Two retractable gauges show the operator where to put the sheet's edge on a seam welder. They need a common mount on a sloping plate of the tabletop. Datum: the middle of the mount's length.

- The sloping plate is 10 mm thick and offers three M8 threads in line, at 0 and ±590 mm.
- Each gauge stands on a block, 25 mm along the mount and 70 across. Two M6 screws, 22 mm apart across the mount, come down through it and reach 7 mm out of its foot.
- The gauges normally stand at -382.5 and +317.5 mm. Each must also fit 120 mm to either side, for short work.
- An operator may push the sheet against a gauge with 200 N, 120 mm from the mounting face.
- 20 a year; spatter falls on it.

Flat bar does this with sawing and drilling alone: S235, 70 by 8 mm, cut to 1,300 mm. The width matches the block's foot, so the block is supported over its full length.

The thickness follows from the screws. They reach 7 mm into the bar, and 8 mm holds all of that thread. A 200 N push at 120 mm is 24 N m. The block tips about its edge, 35 mm from its middle, and the farther screw holds it at 46 mm, with 520 N. An M6 in 7 mm of steel carries that easily.

Six pairs of M6 holes give each gauge its three places, 120 mm apart. They are drilled in a jig so that both gauges stand on one line. The three M8 screws are countersunk, and the bar runs 60 mm past the outer ones.

The part in build123d (millimetres):

```python
"""Gauge bar."""

from itertools import product as grid
from build123d import *

Z = Vector(0, 0, 1)
CLEAR = {3: 3.4, 4: 4.5, 5: 5.5, 6: 6.6, 8: 9, 10: 11, 12: 13.5, 16: 17.5, 20: 22, 24: 26}  # clearance holes
SUNK_HEAD = 2.24  # diameters across an ISO 10642 head


def pm(half, middle=0):
    return middle - half, middle + half


def row(count, pitch, middle=0):
    return [middle + pitch * (k - (count - 1) / 2) for k in range(count)]


GAUGE_X = (505, 1205)
GAUGE_BAR = (1300, 70, 8)
GAUGE_BAR_X = 900
GAUGE_BAR_SCREWS, GAUGE_SCREWS = row(3, 590), pm(11)
GAUGE_BLOCK = (25, 70, 53)


def box(xs, ys, zs, mode=Mode.ADD):
    with Locations((min(xs), min(ys), min(zs))):
        Box(*(abs(b - a) for a, b in (xs, ys, zs)), align=Align.MIN, mode=mode)


def rods(d, length, way, starts, mode=Mode.ADD):
    with Locations(*[Plane(start, z_dir=way) for start in starts]):
        Cylinder(d / 2, length, align=(Align.CENTER, Align.CENTER, Align.MIN), mode=mode)


def holes(d, depth, way, mouths):
    rods(d, depth, way, list(mouths), Mode.SUBTRACT)


def seats(d, depth, way, mouths, sink=None):
    """Holes with a lead-in chamfer, or with a countersink so wide."""
    mouths, rim = list(mouths), (sink or d + 1) / 2
    holes(d, depth, way, mouths)
    with Locations(*[Plane(mouth, z_dir=way) for mouth in mouths]):
        Cone(rim, d / 2 - 0.2, rim - d / 2 + 0.2, align=(Align.CENTER, Align.CENTER, Align.MIN), mode=Mode.SUBTRACT)


def sunk_holes(screw, depth, way, mouths):
    """Clearance holes for ISO 10642 heads."""
    seats(CLEAR[screw], depth, way, mouths, SUNK_HEAD * screw)


length, wide, thick = GAUGE_BAR
with BuildPart() as part:
    box(pm(length / 2), pm(wide / 2), (0, thick))
    sunk_holes(8, thick, -Z, grid(GAUGE_BAR_SCREWS, [0], [thick]))
    spots = [x - GAUGE_BAR_X + GAUGE_BLOCK[0] / 2 + shift for x in GAUGE_X for shift in row(3, 120)]  # three places for each gauge
    holes(6, thick, Z, grid(spots, GAUGE_SCREWS, [0]))

result = part.part
```
